- Closes the front end of a lifter's battery box and carries three electrical units on its outside.
- The box is a U-shaped tub of 3 mm steel, 500 mm wide and 228 mm high outside. Its lower corners have a 6 mm outer radius.
- The batteries' front faces stand 8 mm behind this piece's outer face.
- Units have 4 mm feet for M5 screws. Positions are from the box's centreline (left negative) and its underside:
  - motor controller, 0.9 kg: −168 and −32, at 82 and 178
  - breakers, 0.15 kg: 7 and 43, at 92 and 178
  - charger, 1.3 kg: 74.5 and 155.5, at 33 and 179
- The units must come off from outside with the batteries in place.
- Vibration from driving; hands reach in. 60 a year.

With the batteries 8 mm behind the outer face, there is no room for loose nuts or a spanner inside. The twelve M5 threads therefore go straight into the wall. At 3 mm thickness each has nearly four pitches, which is enough for units that weigh 2.4 kg together. An M5 × 8 screw through a 4 mm foot ends 1 mm behind the wall, and 4 mm short of the batteries.

The outline follows the tub's section: 500 × 228 mm, square at the top and rounded to 6 mm at the lower corners, so that a weld can run round the joint. A flat S235 blank does this without a bend. It is laser-cut, then drilled and tapped. The outline is brushed to a 0.3 mm edge break, since hands reach over it during service.

The part in CadQuery (millimetres):

```python
"""Battery box front."""

import cadquery as cq

SIDES = (-1, 1)
EDGE_BREAK = 0.3  # on the cut edges that a hand meets: small pieces are tumbled and large plates chamfered on the mill; it is drawn where it is handwork
HEAVY_SHEET = 3
RAIL_H = 150
FLOOR_Z = 97
RAIL_TOP = FLOOR_Z + RAIL_H
DECK_T = 5
DECK_Z = RAIL_TOP + DECK_T
BOX_W = 500
BOX_H = 228
CHARGER, CHARGER_AT, CONTROLLER, CONTROLLER_AT = (95, 160, 60), (115, 358), (150, 110, 50), (-100, 382)  # each unit's (width, height, depth), and its middle: (from the centreline, above the ground); DECK_Z is the box's underside
BREAKERS = (50, 100, 40)
BREAKERS_AT = (25, 387)
FOOT = 14


def grid(x, y):
    return [(a * x / 2, b * y / 2) for a in SIDES for b in SIDES]


def feet(size):
    return grid(size[0] - FOOT, size[1] - FOOT)


UNIT_HOLES = [(y + a, z + b) for size, (y, z) in ((CONTROLLER, CONTROLLER_AT), (BREAKERS, BREAKERS_AT), (CHARGER, CHARGER_AT)) for a, b in feet(size)]

result = (
    cq.Workplane("YZ")
    .center(0, BOX_H / 2)
    .rect(BOX_W, BOX_H)
    .extrude(HEAVY_SHEET)
    .edges("|X and <Z")
    .fillet(2 * HEAVY_SHEET)
    .faces("<X or >X")
    .edges()
    .chamfer(EDGE_BREAK)
    .copyWorkplane(cq.Workplane("YZ"))
    .pushPoints([(y, z - DECK_Z) for y, z in UNIT_HOLES])
    .circle(5 / 2)
    .cutBlind(HEAVY_SHEET)
)
```
